A child's remote control has a grip on each side of its handle; this is the one on +x. The datum is the middle of the remote's base, with z up and the keys in front.

- The handle is a rounded ABS body, about 44 mm wide and 28 deep, in a front and a rear half that meet at the sides.
- In the front half the grip lies in a recess 0.8 mm deep. At the handle's side it runs from about z 6.5 to 50, and its curved inner edge comes as near as x 9.2 at z 25.
- The rear half is cut away beyond x 17.2, from about z 7.6 to 48.8 there and a little more at the side. The grip has to close that opening.
- The rear half must come off backward with the grip in place.
- Small fingers should feel the grip and not slip.

Needed: 200,000 a year.

The grip hides the seam where the palm rests, so it is one curved shell that wraps from the front round to the back. It belongs to the front half, where it is cemented into the recess. Behind, its edge has a slight draft, and the rear half slides off it.

ABS cements firmly to the ABS body and is stiff enough to close the rear opening. The shell sits 0.76 mm deep and stands 0.8 mm proud, so it is about 1.6 mm thick all over and moulds evenly. It is drawn off sideways.

Four grooves cross its front and side, 9 mm apart, roughly a child's finger width. They are about 3 mm wide and cut to 0.25 mm above the handle's surface, so each is 0.55 mm deep and the shell stays about 1 mm thick under them. The outline is 0.1 mm smaller than the recess all round, so it drops in without trimming.

The part in FreeCAD (millimetres):

```python
"""Left grip."""

import math

import FreeCAD as App
import Part
from FreeCAD import Vector

REMOTE_GRIP = [(-0.5, -19.3, 19.3, 13.6, 3.2), (13, -21, 21, 14, 3.2), (24, -21.8, 21.8, 14, 3.2), (38, -20.3, 20.3, 13.8, 3.2), (51, -18.6, 18.6, 13.2, 3.2), (62, -18, 18, 12.6, 3.2)]
GRIP = [(30, 53.5), (19, 50), (12.5, 40), (9.2, 25), (11.5, 13), (17.5, 7.5), (30, 5.5), (36, 29)]
GRIP_GROOVES = [(14.8, 41), (12.4, 32), (12, 23), (14.2, 14)]  # inner end of each: x, z
Z = Vector(0, 0, 1)


def tan(degrees):
    return math.tan(math.radians(degrees))


def neighbours(points):
    """Each point of a closed outline between the two next to it, and 1 if they run counter-clockwise."""
    spots = [Vector(p[0], p[1], 0) for p in points]
    threes = list(zip(spots[-1:] + spots[:-1], spots, spots[1:] + spots[:1]))
    return threes, math.copysign(1, sum(b.cross(c).z for _, b, c in threes))


def grown(points, grow):
    threes, hand = neighbours(points)
    return [b + ((b - a).normalize() + (c - b).normalize()).normalize().cross(Z) * (hand * grow) for a, b, c in threes]


def outline(points, grow=0):
    """A closed wire, grown all round: a smooth curve through (u, v), or a polygon of (u, v, corner radius)."""
    threes, hand = neighbours(points)
    if len(points[0]) == 2:
        parameters = [0.0]
        for _, b, c in threes:
            parameters.append(parameters[-1] + (c - b).Length)
        curve = Part.BSplineCurve()
        curve.interpolate(Points=grown(points, grow), PeriodicFlag=True, Parameters=parameters)
        return Part.Wire([curve.toShape()])
    corners = []
    for (a, b, c), (_, _, r) in zip(threes, points):
        come, go = (b - a).normalize(), (c - b).normalize()
        turn = math.atan2(come.cross(go).z, come.dot(go))
        tip = b + (come + go).normalize().cross(Z) * (hand * grow / math.cos(turn / 2))
        r = max(r + grow * hand * math.copysign(1, turn), 0.1) if r else 0
        leg = r * math.tan(abs(turn) / 2)
        middle = tip + (go - come).normalize() * (r * (1 / math.cos(turn / 2) - 1))
        corners.append((tip - come * leg, middle, tip + go * leg, r))
    edges = []
    for (start, middle, end, r), following in zip(corners, corners[1:] + corners[:1]):
        if r:
            edges.append(Part.Arc(start, middle, end).toShape())
        edges.append(Part.LineSegment(end, following[0]).toShape())
    return Part.Wire(edges)


def upright(wire, y):
    """A wire drawn in XY, stood up in the XZ plane at y."""
    wire.Placement = App.Placement(Vector(0, y, 0), App.Rotation(Vector(1, 0, 0), 90))
    return wire


def prism(points, start, end, grow=0, draft=0):
    """The outline drawn along y; it narrows by the draft from start to end."""
    first = upright(outline(points, grow), start)
    if not draft:
        return Part.Face(first).extrude(Vector(0, end - start, 0))
    last = upright(outline(points, grow - abs(end - start) * tan(draft)), end)
    return Part.makeLoft([first, last], True, True)


def block(xs, ys, zs):
    return Part.makeBox(*(abs(b - a) for a, b in (xs, ys, zs)), Vector(min(xs), min(ys), min(zs)))


def spline(points, ways):
    """A cubic curve through points at even parameters, with the derivatives ways at its two ends."""
    n = len(points) - 1
    rows = [(points[0] + ways[0] * (1 / 3), 0)]
    for i in range(1, n):
        low, high = 3 if i == 1 else 2, 3 if i == n - 1 else 2
        held, ratio = rows[-1]
        pivot = 12 - low - high - low * ratio
        rows.append(((points[i] * 12 - held * low) * (1 / pivot), high / pivot))
    poles = [points[-1], points[-1] - ways[1] * (1 / 3)]
    for held, ratio in reversed(rows):
        poles.append(held - poles[-1] * ratio)
    poles.append(points[0])
    curve = Part.BSplineCurve()
    curve.buildFromPolesMultsKnots(poles[::-1], [4] + [1] * (n - 1) + [4], [float(k) for k in range(n + 1)], False, 3)
    return curve.toShape()


def section(x, y0, y1, high, n, base, slope):
    """Half a section at height x: y0 to y1 wide on its base line, reaching to high. n: 2 an ellipse, 4 full. It leans in from the base by slope, the draft."""
    y, half, tall = (y0 + y1) / 2, (y1 - y0) / 2, high - base
    lean = min(slope * abs(tall), 0.6 * half)
    fine = []
    for k in range(201):
        t = k * math.pi / 200
        r = abs(math.sin(t)) ** (2 / n) if 0 < k < 200 else 0
        fine.append(Vector(y + (half - lean * r) * math.copysign(abs(math.cos(t)) ** (2 / n), math.cos(t)), base + tall * r, x))
    run = [0]
    for a, b in zip(fine, fine[1:]):
        run.append(run[-1] + (b - a).Length)
    points = [fine[0]]
    for k in range(1, 12):
        s = run[-1] * k / 12
        i = max(j for j, length in enumerate(run) if length <= s)
        points.append(fine[i] + (fine[i + 1] - fine[i]) * ((s - run[i]) / (run[i + 1] - run[i])))
    points.append(fine[-1])
    ways = [Vector(-lean, way * tall, 0).normalize() * (run[-1] / 12) for way in (1, -1)]
    return Part.Wire([spline(points, ways), Part.LineSegment(Vector(y0, base, x), Vector(y1, base, x)).toShape()])


def closing(row, depth):
    """Rows that close an end over depth, flat with a rounded edge."""
    x, y0, y1, high, n = row
    rows = []
    for f in (0.15, 0.3, 0.45, 0.6, 0.72, 0.83, 0.92, 0.98, 1):
        edge = abs(depth) * (1 - f)
        rows.append((x + depth * (1 - math.sqrt(1 - f * f)), y0 + edge, y1 - edge, high - edge, n))
    return rows


def even(rows, count=16):
    """Rows at even steps, on curves that pass through the given ones and never overshoot them."""
    steps = [math.hypot(b[0] - a[0], max(abs(v - u) for u, v in zip(a[1:4], b[1:4]))) for a, b in zip(rows, rows[1:])]
    rates = [[(v - u) / h for u, v in zip(a, b)] for a, b, h in zip(rows, rows[1:], steps)]
    slopes = [rates[0], *([2 * p * q / (p + q) if p * q > 0 else 0 for p, q in zip(a, b)] for a, b in zip(rates, rates[1:])), rates[-1]]
    out = []
    for i in range(count):
        s, k = i * sum(steps) / (count - 1), 0
        while k < len(steps) - 1 and s > steps[k]:
            s, k = s - steps[k], k + 1
        t, h = s / steps[k], steps[k]
        out.append([(1 + 2 * t) * (1 - t) ** 2 * a + t * (1 - t) ** 2 * h * p + t * t * (3 - 2 * t) * b + t * t * (t - 1) * h * q for a, b, p, q in zip(rows[k], rows[k + 1], slopes[k], slopes[k + 1])])
    return out


def body(rows, side, wall, start):
    """One half of a smooth body through rows, on that side of its parting. With a wall: the room inside it, which reaches 1 past the parting;
    with a negative wall: a skin that stands proud. start: the depth that closes the first end."""
    rows = even(closing(rows[0], start) + rows[1:])
    near = [(rows[max(k - 1, 0)], rows[min(k + 1, len(rows) - 1)]) for k in range(len(rows))]
    wires = []
    for row, (a, b) in zip(rows, near):
        step, rises = b[0] - a[0], (a[1] - b[1], b[2] - a[2], b[3] - a[3])
        mean = sum(rises) / 3
        slant = math.hypot(step, mean)
        inward = [wall * (math.hypot(step, rise) * slant - rise * mean) / (step * slant) for rise in rises]
        steep = min(math.hypot(1, max(map(abs, rises[:2])) / step), 4)
        wires.append(section(row[0] + wall * mean / slant, row[1] + inward[0], row[2] - inward[1], side * (row[3] - inward[2]), row[4], -side * (wall > 0), tan(1.5) * steep))
    return Part.makeLoft(wires, True, False, False, 8)


def joined(shapes):
    return shapes[0].fuse(shapes[1:])


def beside(side):
    """All that lies on that side of the parting y = 0."""
    return block((-99, 99), (0, side * 99), (-99, 199))


def remote_grip(side, wall=0):
    return body(REMOTE_GRIP, side, wall, start=5.5)


SUNK = 0.8
GRIP_H = 0.8
GRIP_BEHIND = [(17.2, 7.6, 1), (30, 3.6, 0), (30, 56.5, 0), (17.2, 48.8, 1)]


def grip_area(side, grow):
    """The prism that bounds the grip in one half."""
    points = GRIP if side < 0 else GRIP_BEHIND
    return prism(points, 0, side * 18, grow, 0.6 * side)


def grip_skin(wall):
    if wall > 0:
        return joined([remote_grip(side, wall).common(beside(side)) for side in (1, -1)])
    return joined([remote_grip(side, wall) for side in (1, -1)])


def grip_grooves():
    return joined([prism([(x - 1.4, z - 1.3, 1.2), (30, z - 1.6, 0), (30, z + 1.6, 0), (x - 1.4, z + 1.3, 1.2)], -20, 4) for x, z in GRIP_GROOVES])


def make_left_grip():
    """The ribbed grip on +x."""
    grip = joined([remote_grip(side, -GRIP_H).common(grip_area(side, -0.1)) for side in (1, -1)]).removeSplitter()
    grip = grip.cut(grip_skin(SUNK - 0.04))
    grip = grip.cut(grip_grooves().cut(grip_skin(-0.25)))
    return grip.removeSplitter()


result = make_left_grip()
Part.show(result)
```
